A toy catamaran floats on two thin PET bottles, each 65 mm round with shallow grooves 0.9 mm deep. This part holds a bottle up against the flat underside of a wooden crosspiece, 17 mm wide, that runs square across the bottle's top. Each bottle has two such joints, and at one of them its top falls away by up to 1.4 mm toward one edge of the crosspiece. The gap between the bottle's crown and the crosspiece may be anything up to 3 mm. Children place the bottles by hand, without tools, and may be 5 mm off centre. When someone lifts the boat by one bottle, up to 55 N·mm tries to roll that bottle off one crosspiece. The joint gets splashed, and nothing may pierce the bottle. We need 80,000 a year.

The job is to bond a flat face to a grooved cylinder by hand, at once and without a hole. I use clear, soft double-sided acrylic gel tape, 2 mm thick.

On a hard, thin tape the bottle would touch along a line. Pressed 1 mm into this one, it touches over 2 × √(65 × 1 − 1²) = 16 mm, and the soft tape reaches into the grooves. A 1 mm tape pressed to half its depth would give only 11 mm.

The pad is 17 mm along the bottle, the full width of the crosspiece, and 28 mm across it. That leaves 6 mm on either side of the contact for a badly centred bottle.

On a smooth bottle the contact's section modulus is 17 × 16² / 6 = 725 mm³, so 55 N·mm gives 0.08 MPa. Grooves and the falling top raise that, so the joint needs a wet lifting test.

The outline is a rectangle with 1 mm corners, cut on a steel-rule die.

The model, in build123d:

```python
"""Hull pad."""

from build123d import *

STICK_W = 17
HULL_PAD = (28, STICK_W, 2)
PAD_R = 1


def rounded_plate(width, length, thickness, radius):
    with BuildPart() as plate:
        with BuildSketch():
            RectangleRounded(width, length, radius)
        extrude(amount=thickness)
    return plate.part


result = rounded_plate(*HULL_PAD, PAD_R)
```
